Inside the nose of each outer wing panel, the two skins need something to be bonded to. They meet there edge to edge, in a nose whose inside radius is 4.0 mm from root to tip.

Start from the root rib's inner face. The tip rib's inner face is 908.8 mm further out along the span, and both faces stand square to the span. Over that length the centre of the nose radius moves 22 aft and 22 up, in a straight line. The ribs between them stop 4.15 behind that centre. Allow for glue against the skins.

The part backs the seam and takes knocks from stubble and handling. It's closed in for good, so it should be light and can't be serviced. Left and right panels each take one, so 80 a year.

A constant inside radius on a straight line suits a plain round rod, so no shaped strip is needed. I take 8 mm spruce dowel, which is light, bonds well and only has to be sanded down a little and sawn to length.

The diameter is 7.9. In a nose of radius 4.0 that leaves 0.05 all round for glue, and both skins get a curved bonding face on either side of their seam. At its stock 8 the dowel would fill the nose and leave no room for glue, so 0.1 is sanded off the diameter first. The back of the rod ends 0.2 ahead of the ribs.

The line runs about 2° off the span, so a square-cut end reaches 0.27 further on one side than on the other. Rather than cut angled ends, I make the rod 908 long, which clears both end ribs. With square ends it can go in either way round, and the same piece fits both panels.

The model, in CadQuery:

```python
"""Outer leading edge."""

import cadquery as cq

GLUE = 0.05
SKIN = 0.5
NOSE_R = 4.5  # of every leading edge, round its dowel
DOWEL_D = 2 * (NOSE_R - SKIN) - 2 * GLUE
DOWEL_L = 908  # whole millimetres that fit inside the outer panel, along its swept nose

# A dowel along y, about its middle.
result = cq.Workplane("XZ").circle(DOWEL_D / 2).extrude(DOWEL_L / 2, both=True)
```
